An unlit headlamp for the right front wing of a toy racing car that also stands up as a robot. It should look like a real lamp with a reflector and bulbs.

Datum, toy standing: x from the centre plane (right is negative), y rearward from the drive axle, z up from the floor, in mm.

- It lies on the wing's curved skin, centred near (-66.5, -11, 246) and facing along (-0.68, 0.52, 0.52).
- The skin is a smooth arch. Its crest runs through (-58, 8.2, 230), (-55, 0.6, 245), (-53.5, -9.5, 257) and (-52, -20.5, 267); its outer edge, at y -35, through x -77, -74.5, -69.5 and -61.5 at the same heights.
- The wing is closed behind it: no opening, lead or screw.
- Children handle it; no sharp edges, and it must not come off.
- 100,000 a year.

With no opening behind it, the lamp has to create its depth above the skin. It is a pale piece whose underside follows the wing's curve at 0.1 mm, the gap for a film of cement. A large, even glue face keeps it on, and nothing has to pass through the wing.

A pointed outline, about 36 mm long, suits the tapering wing. A bezel stands 2.2 mm above the skin and is about 1.2 mm wide. Inside it the face sinks to 1.4 mm and reads as a reflector. A fine crease runs to the tip, 0.2 mm lower than the bezel so that its end disappears under the bezel's rounded edge, and two domes of 6.2 mm stand for bulbs.

Polycarbonate is tough, so the thin edge doesn't chip when the toy is dropped. Moulding gives the curved underside and the domes in one shot. Between the bezel and the domes the floor is 1.2 to 1.3 mm thick because both of its faces follow the same surface.

Solid domes would make the part 3.7 mm thick there (1.3 + 2.4), so they would sink or hold voids and spoil the bulbs or the glue face. A round-ended hole from below, 3.2 mm across and 2.3 mm deep, cores each and leaves a wall of about 1.5 mm; the two holes take less than 4% of the glue face. Square upper edges on the bezel and the crease would miss the need for no sharp edges, so they are rounded by 0.3 mm on the bezel and 0.2 mm on the crease. The bezel's outer wall has 1° of draft, only 0.04 mm over its 2.1 mm, so that it leaves the mould without scuffing.

The model, in build123d:

```python
"""Headlamp right, drawn about its own place on the wing: the origin is at (-66.5, -11, 246) on the standing toy, z looks out along (-0.68, 0.52, 0.52), and y runs up the wing to the lamp's upper tip."""

import math
from build123d import *

DRAFT, FINE = 1, 0.6  # degrees on walls, and on ribs, bosses and holes
CURVE = "curve"  # in place of a corner's radius: the outline runs smoothly through this point


def pair(*points):
    return [(s * p[0], *p[1:]) for p in points for s in (1, -1)]


WING = [(133, 68.5, 72, -23, -18.2, 70.3, 0.7), (139, 65, 73, -23.5, -12, 69, 0.75), (147, 62, 73.5, -25, -6.4, 67.5, 0.8), (167, 56.5, 75, -28, 2.3, 65, 0.85), (184, 52, 76.5, -31, 7.2, 63.5, 0.85), (199, 48.5, 77.3, -33, 11, 62, 0.85),
        (214, 47, 77.3, -34, 11.7, 61, 0.83), (230, 46, 77, -35, 8.2, 58, 0.72), (245, 45.5, 74.5, -35, 0.6, 55, 0.62), (257, 45.5, 69.5, -35, -9.5, 53.5, 0.6), (267, 46, 61.5, -35, -20.5, 52, 0.6), (273, 47.5, 56, -35, -28.5, 51.5, 0.6)]
HEADLAMP_AT, HEADLAMP_LOOK = (66.5, -11, 246), (0.68, 0.52, 0.52)
HEADLAMP = [(-1, 19, 1), (-10, 4, 5), (-9, -8, 4), (3, -18, 1), (8.5, -8, 8), (7.5, 6, 10)]
HEADLAMP_BULBS = [(3, -8), (-3, -4)]


def PLAN(u, v, w):
    return Vector(u, v, w)


def FRONT(u, v, w):
    return Vector(u, w, v)


def outline(view, corners, w, inset=0):
    """A closed sketch outline through corners (u, v) or (u, v, radius), moved inward by inset."""
    given = [Vector(p[0], p[1]) for p in corners]
    kinds = [p[2] if len(p) > 2 else 0 for p in corners]
    count = len(given)
    turn = math.copysign(1, sum(given[k - 1].cross(given[k]).Z for k in range(count)))
    ways = [(given[(k + 1) % count] - given[k]).normalized() for k in range(count)]
    normals = [Vector(-d.Y, d.X) * turn for d in ways]
    at = lambda p: view(p.X, p.Y, w)
    stops = []
    for k, kind in enumerate(kinds):
        mitre = (normals[k - 1] + normals[k]) / (1 + normals[k - 1].dot(normals[k]))
        point = given[k] + mitre * inset
        if kind and kind != CURVE:
            convex = math.copysign(1, ways[k - 1].cross(ways[k]).Z * turn)
            radius = max(kind - convex * inset, 0.2)
            run = radius * math.tan(math.radians(ways[k - 1].get_angle(ways[k]) / 2))
            stops.append([at(point - ways[k - 1] * run), at(point + (mitre - mitre.normalized()) * radius * convex), at(point + ways[k] * run)])
        else:
            stops.append([at(point)])
    edges, through, lengths = [Edge.make_three_point_arc(*stops[0])] if len(stops[0]) > 1 else [], [stops[0][-1]], [0]
    for k in range(1, count + 1):
        stop = stops[k % count]
        through.append(stop[0])
        lengths.append(lengths[-1] + (given[k % count] - given[k - 1]).length)
        if kinds[k % count] != CURVE:
            edges.append(Edge.make_spline(through, parameters=lengths) if len(through) > 2 else Edge.make_line(*through))
            if len(stop) > 1 and k < count:
                edges.append(Edge.make_three_point_arc(*stop))
            through, lengths = [stop[-1]], [0]
    return Wire(edges)


def taper(a, b, draft):
    return abs(b - a) * math.tan(math.radians(draft))


def block(view, corners, a, b, draft=DRAFT, inset=0, to=None):
    """An outline drawn out from a to b. It narrows by the draft on the way, or goes over into another outline."""
    first = outline(view, corners, a, inset)
    if not draft and not to:
        return Solid.extrude(Face(first), view(0, 0, b - a))
    return Solid.make_loft([first, outline(view, to or corners, b, inset + (0 if to else taper(a, b, draft)))], ruled=True)


def turned(corners, inset=0):
    """A section (radius, z) revolved about z."""
    return Solid.revolve(Face(outline(FRONT, corners, 0, inset)), 360, Axis.Z)


def sculpted(rows, wall=0):
    """A smooth arched body along z through its rows; with a wall, the room inside it."""
    slope = lambda k, i: (rows[min(k + 1, len(rows) - 1)][i] - rows[max(k - 1, 0)][i]) / (rows[min(k + 1, len(rows) - 1)][0] - rows[max(k - 1, 0)][0])
    up = math.copysign(1, rows[0][4] - rows[0][3])
    thick = lambda k, i: wall * math.hypot(1, slope(k, i))
    rows = [(z, x0 + thick(k, 1), x1 - thick(k, 2), rim - up * (wall > 0), crest - up * thick(k, 4), x, full) for k, (z, x0, x1, rim, crest, x, full) in enumerate(rows)]
    steps = [math.hypot(b[0] - a[0], b[4] - a[4]) for a, b in zip(rows, rows[1:])]
    rates = [[(v - u) / h for u, v in zip(a, b)] for a, b, h in zip(rows, rows[1:], steps)]
    slopes = [rates[0], *([2 * p * q / (p + q) if p * q > 0 else 0 for p, q in zip(a, b)] for a, b in zip(rates, rates[1:])), rates[-1]]
    sections, count = [], 2 * len(rows)
    for i in range(count):  # even steps, so that the loft doesn't bulge
        s, k = i * sum(steps) / (count - 1), 0
        while k < len(steps) - 1 and s > steps[k]:
            s, k = s - steps[k], k + 1
        t, h = s / steps[k], steps[k]
        z, x0, x1, rim, crest, x, full = [(1 + 2 * t) * (1 - t) ** 2 * a + t * (1 - t) ** 2 * h * p + t * t * (3 - 2 * t) * b + t * t * (t - 1) * h * q for a, b, p, q in zip(rows[k], rows[k + 1], slopes[k], slopes[k + 1])]
        lean, knee = taper(rim, crest, 1.5), rim + full * (crest - rim)
        left = Edge.make_bezier((x0, rim, z), (x0 + lean, knee, z), (x + full * (x0 - x), crest, z), (x, crest, z))
        right = Edge.make_bezier((x, crest, z), (x + full * (x1 - x), crest, z), (x1 - lean, knee, z), (x1, rim, z))
        sections.append(Wire([left, right, Edge.make_line((x1, rim, z), (x0, rim, z))]))
    return Solid.make_loft(sections)


def cut(*shapes):
    """Takes these out of the piece that is being built."""
    add([solid for shape in shapes for solid in shape.solids()], mode=Mode.SUBTRACT)


def join(*shapes):
    add([solid for shape in shapes for solid in shape.solids()])


HEADLAMP_PLACE, OTHER_HEADLAMP_PLACE = [Plane(at, z_dir=look, x_dir=Vector(0, 0, 1).cross(Vector(look))).location for at, look in zip(pair(HEADLAMP_AT), pair(HEADLAMP_LOOK))]


def wing_under_headlamp(rise):
    return Pos(0, 0, rise) * sculpted(WING).moved(HEADLAMP_PLACE.inverse())


def make_headlamp_left():
    """z looks out of the wing: a bezel round a sunk reflector, with a crease to its tip and two domes. The wing is closed behind it, and it is not lit."""
    field, cores = wing_under_headlamp(1.4), []
    with BuildPart() as lamp:
        join(block(PLAN, HEADLAMP, -14, 8, DRAFT, -taper(-14, 2, DRAFT)) & wing_under_headlamp(2.2))  # true to its outline at z = 2, about the bezel's height
        cut(block(PLAN, HEADLAMP, -14, 8, -FINE, 1.4).cut(field))
        fillet(max(lamp.faces(), key=lambda face: len(face.edges())).edges(), 0.3)  # the bezel's top, round its outer and its inner edge
        crease = (block(PLAN, [(-0.9, 1, 0.6), (0.5, 1, 0.6), (-0.6, 17), (-1.6, 17)], -12, 8, FINE) & wing_under_headlamp(2)).solid()
        join(crease.fillet(0.2, crease.faces().sort_by(Axis.Z)[-1].edges().sort_by(Axis.Y)[:-1]))  # all but its upper end, which lies within the bezel
        for at in HEADLAMP_BULBS:
            crown = max(point.Z for point, _ in field.find_intersection_points(Axis((*at, 0), (0, 0, 1))))
            join(Pos(*at, crown) * turned([(0, -2), (3.1, -2), (3, 0.6), (2.2, 1.7, CURVE), (0.6, 2.4), (0, 2.4)]))
            cores.append(Pos(*at, crown) * turned([(0, -4), (1.63, -4), (1.58, 1, 1.5), (0, 1)]))
        cut(wing_under_headlamp(0.1))
        cut(*cores)  # from below, so that the domes don't sink
    return lamp.part


result = mirror(make_headlamp_left(), Plane.YZ)
```
